- Job: shield a servo motor's encoder and wiring, and carry the block where two leads come out.
- All positions run rearward from the joint face on the rear shield; heights are from the shaft axis.
- Rear shield: spigot 66.95 mm across and 4.5 mm long with a 1 mm O-ring; M3 threads 6.5 mm deep on an 83 mm circle, 58.5° up from the right as seen from behind, and every 90°.
- Encoder and wires need 64 mm clear across, to 34 mm deep.
- Outlet block: foot 32 x 25.5 mm, on top, from 5.5 to 31 mm; a nose 20.4 mm wide runs on forward to 4.2 mm. Its M2.5 screws stand 13 mm either side of centre, at 13.5 and 26.5 mm, and reach in 4.2 mm.
- Under the block: a gasket frame 20.6 x 26 mm and 2 mm thick, centred at 17.8 mm, to be squeezed by a fifth. A lead clamp has two 2.9 mm pegs, 1.2 mm long, 4.6 mm either side of centre at 15 mm.
- Two plugs on the leads must pass inside: one 12.6 x 6.1 mm across, and one 18 x 9 x 4 mm that may go sideways.
- Rear end at most 45 mm back; IP65; 20,000 a year.

Water must stay out at two joints, one round and one flat. A die casting forms both on one shell, and the seats and threads are machined. The round joint is bored to 67 mm with a lead-in for the O-ring. The flat one is a saddle milled 37 mm above the axis.

That height comes from the block's screws. Their holes are drilled 5.6 mm deep and must stay blind, and about 0.7 mm of metal remains above the room inside. A saddle 1 mm lower would be drilled through.

The gasket lies in a recess 1.6 mm deep, so the block bottoms on metal and the 2 mm frame is always squeezed by the same fifth. A 15 x 8.6 mm window in the recess passes the plugs; a slide in the die forms it. The cover is 39.5 mm long with a 2.5 mm end. Four ears, 3 mm thick, take the M3 screws outside the O-ring.

The part in FreeCAD (millimetres):

```python
"""Encoder cover: z runs rearward from the joint face, y is up.

A size that ends in _AT is a station: its distance behind the motor's mounting face. The joint face stands at COVER_AT, 111.5.
"""

import math
import FreeCAD as App
import Part
from FreeCAD import Vector

FRAME = 80
FLANGE_T = 8
SCREW_PCD = 83
SHIELD_ANGLE = 31.5
COVER_ANGLE = 90 - SHIELD_ANGLE
M2_5 = 2.5
STOCK = 0.5
DRAFT_IN = 3
DRAFT_PIN = 6
ROOT_R = 1
LEAD_IN = 0.5
GLAND_LEAD = (0.3, 0.8)  # at the mouth of each bore that takes an O-ring: radial, and deep
COVER_SPIGOT = (4.5, 2.5)
HOUSING_L = 93
HOUSING_AT = FLANGE_T
REAR_AT = HOUSING_AT + HOUSING_L
REAR_T = 10.5
COVER_AT = REAR_AT + REAR_T
COVER_L = 39.5
COVER_D = 71.5
COVER_DRAFT = 1
COVER_CORE_DRAFT = 1.6
COVER_EDGE_R = 2
COVER_SEAT_D = 67  # H8
COVER_END = 2.5
COVER_RIM_D = 74
EAR_T = 3
EAR_R = 3.8
EAR_HOLE = 3.3
SADDLE_W = 33
SADDLE_H = 37
SADDLE_WINDOW = (15, 8.6)  # the inner plugs pass it, the encoder's sideways
SADDLE_WINDOW_R = 2
SADDLE_WINDOW_FROM = 30
SADDLE_WINDOW_AT = 135
BLOCK_AT = 117
BLOCK_L = 25.5
BLOCK_SCREW_X = 13
BLOCK_SCREW_Y = (8, 21)
BLOCK_THREAD = (M2_5, 4.9)  # blind, so that the cover stays tight
BLOCK_DRILL = (2.05, 5.6)
LEAD_X = 4.6
RECESS_DEPTH = 1.6  # the block bottoms on the saddle, and leaves the frame squeezed by a fifth
RECESS = (21, 26.4)  # it reaches under the nose, which presses the front of the frame
RECESS_Y = BLOCK_L - RECESS[1] / 2
RECESS_R = 2
JAW_Y = (7, 9.5, 12)
CLAMP_PEG_HOLE = (3, 1.4)


def polar(radius, angle):
    return radius * math.cos(math.radians(angle)), radius * math.sin(math.radians(angle))


def lean(length, draft):
    return length * math.tan(math.radians(draft))


def pinwheel(angle):
    return [polar(SCREW_PCD / 2, angle + 90 * k) for k in range(4)]


COVER_PLACES = pinwheel(COVER_ANGLE)
CLAMP_PLACES = [(side * LEAD_X, JAW_Y[1]) for side in (-1, 1)]
BLOCK_PLACES = [(side * BLOCK_SCREW_X, y) for side in (-1, 1) for y in BLOCK_SCREW_Y]


def outline(arcs, z=0, grow=0):
    """A closed wire of arcs (centre, radius, from, to) joined by straight lines; clockwise arcs are hollow corners."""
    points = []
    for (x, y), radius, start, end in arcs:
        r = radius + grow if end > start else radius - grow
        points.append([Vector(x, y, z) + Vector(*polar(r, a), 0) for a in (start, (start + end) / 2, end)])
    edges = []
    for arc, following in zip(points, points[1:] + points[:1]):
        edges.append(Part.Arc(*arc).toShape())
        if arc[2].distanceToPoint(following[0]) > 1e-6:
            edges.append(Part.LineSegment(arc[2], following[0]).toShape())
    return Part.Wire(edges)


def drafted(arcs, z, height, draft):
    """A prism that narrows upward by the draft."""
    return Part.makeLoft([outline(arcs, z), outline(arcs, z + height, -lean(height, draft))], True, True)


def rounded_rectangle(width, length, radius):
    x, y = width / 2 - radius, length / 2 - radius
    return [((x, y), radius, 0, 90), ((-x, y), radius, 90, 180), ((-x, -y), radius, 180, 270), ((x, -y), radius, 270, 360)]


def on_saddle(shape, x, height, station):
    """Turns a shape's z axis up along y, and sets its origin at a height and a station."""
    place = App.Placement(Vector(x, height, station - COVER_AT), App.Rotation(Vector(1, 0, 0), -90))
    return shape.transformed(place.toMatrix())


def turned(points):
    """A closed (r, z) outline revolved about z."""
    wire = Part.makePolygon([Vector(r, 0, z) for r, z in [*points, points[0]]])
    return Part.Face(wire).revolve(Vector(0, 0, 0), Vector(0, 0, 1), 360)


def tapped_hole(thread, drill):
    """A blind tapped hole that goes down from z = 0, from its countersunk mouth to the drill's point."""
    (d, deep), (core, drilled) = thread, drill
    steps = [(d / 2 + 0.2, 0), (d / 2, 0.2), (d / 2, deep), (core / 2, deep), (core / 2, drilled), (0, drilled + lean(core / 2, 20))]
    return turned([(0, 0)] + [(r, -z) for r, z in steps])


def saddle_window(height):
    """What the slide forms: the opening for the wires and the rough recess round it, up to a height over the axis"""
    floor = SADDLE_H - RECESS_DEPTH + STOCK
    recess = drafted(rounded_rectangle(RECESS[0] - 2 * STOCK, RECESS[1] - 2 * STOCK, RECESS_R), 0, height - floor, -DRAFT_IN)
    recess = recess.makeFillet(ROOT_R, [e for e in recess.Edges if e.CenterOfMass.z < 0.01])
    window = drafted(rounded_rectangle(*SADDLE_WINDOW, SADDLE_WINDOW_R), 0, height - SADDLE_WINDOW_FROM, -DRAFT_IN)
    return on_saddle(recess, 0, floor, BLOCK_AT + RECESS_Y).fuse(on_saddle(window, 0, SADDLE_WINDOW_FROM, SADDLE_WINDOW_AT))


def cover_room():
    """What the core forms."""
    core, deep = (COVER_SEAT_D - STOCK) / 2, COVER_L - COVER_END
    room = Part.makeCone(core, core - lean(deep + STOCK, COVER_CORE_DRAFT), deep + STOCK, Vector(0, 0, -STOCK))
    return room.makeFillet(COVER_EDGE_R, [e for e in room.Edges if e.CenterOfMass.z > deep - 0.01])


def body_outline():
    """The round body with the saddle's block on top, its corners rounded."""
    radius, r = COVER_D / 2, COVER_EDGE_R + 1
    side, top = (SADDLE_W + 1) / 2, SADDLE_H + STOCK + lean(COVER_L, COVER_DRAFT)
    root = math.degrees(math.acos((side + r) / (radius + r)))
    return [
        (polar(radius + r, root), r, 180 + root, 180),
        ((side - r, top - r), r, 0, 90),
        ((r - side, top - r), r, 90, 180),
        (polar(radius + r, 180 - root), r, 0, -root),
        ((0, 0), radius, 180 - root, 360 + root),
    ]


def rim_outline():
    """The round rim with its four ears, their roots rounded."""
    radius, r = COVER_RIM_D / 2, 2 * ROOT_R
    root = math.degrees(math.asin((EAR_R + r) / (radius + r)))
    arcs = []
    for k in range(4):
        a = COVER_ANGLE + 90 * k
        arcs += [
            (polar(radius + r, a - root), r, a + 180 - root, a + 90),
            (polar(SCREW_PCD / 2, a), EAR_R, a - 90, a + 90),
            (polar(radius + r, a + root), r, a + 270, a + 180 + root),
            ((0, 0), radius, a + root, a + 90 - root),
        ]
    return arcs


def cover_casting():
    """As it leaves the die; z = 0 is the rim that bears on the rear shield. Its end is plain."""
    casting = drafted(body_outline(), -STOCK, COVER_L + STOCK, COVER_DRAFT)
    casting = casting.makeFillet(COVER_EDGE_R, [e for e in casting.Edges if e.CenterOfMass.z > COVER_L - 0.01])
    casting = casting.fuse(drafted(rim_outline(), -STOCK, EAR_T + STOCK, DRAFT_IN)).removeSplitter()
    deep = EAR_T + STOCK
    holes = [Part.makeCone(EAR_HOLE / 2, EAR_HOLE / 2 + lean(deep, DRAFT_PIN), deep, Vector(x, y, -STOCK)) for x, y in COVER_PLACES]
    for tool in [*holes, cover_room(), saddle_window(FRAME / 2)]:
        casting = casting.cut(tool)
    return casting


seat, depth = COVER_SEAT_D / 2, COVER_SPIGOT[0] + LEAD_IN
cover = cover_casting()
cover = cover.cut(turned([(0, -STOCK), (FRAME, -STOCK), (FRAME, 0), (seat + GLAND_LEAD[0], 0), (seat, GLAND_LEAD[1]), (seat, depth),
                          (seat - 2 * LEAD_IN, depth + 2 * LEAD_IN), (0, depth + 2 * LEAD_IN)]))
cover = cover.cut(Part.makeBox(SADDLE_W + 1.4, 2 * EAR_T, COVER_L + 2, Vector(-(SADDLE_W + 1.4) / 2, SADDLE_H, -1)))
for x, y in BLOCK_PLACES:
    cover = cover.cut(on_saddle(tapped_hole(BLOCK_THREAD, BLOCK_DRILL), x, SADDLE_H, BLOCK_AT + y))

# for the gasket
gasket = Part.Face(outline(rounded_rectangle(*RECESS, RECESS_R))).extrude(Vector(0, 0, RECESS_DEPTH))
cover = cover.cut(on_saddle(gasket, 0, SADDLE_H - RECESS_DEPTH, BLOCK_AT + RECESS_Y))

# for the lead clamp's pegs
for x, y in CLAMP_PLACES:
    mouth = Vector(x, SADDLE_H - RECESS_DEPTH, BLOCK_AT + y - COVER_AT)
    cover = cover.cut(Part.makeCylinder(CLAMP_PEG_HOLE[0] / 2, CLAMP_PEG_HOLE[1], mouth, Vector(0, -1, 0)))

result = cover.removeSplitter()
Part.show(result)
```
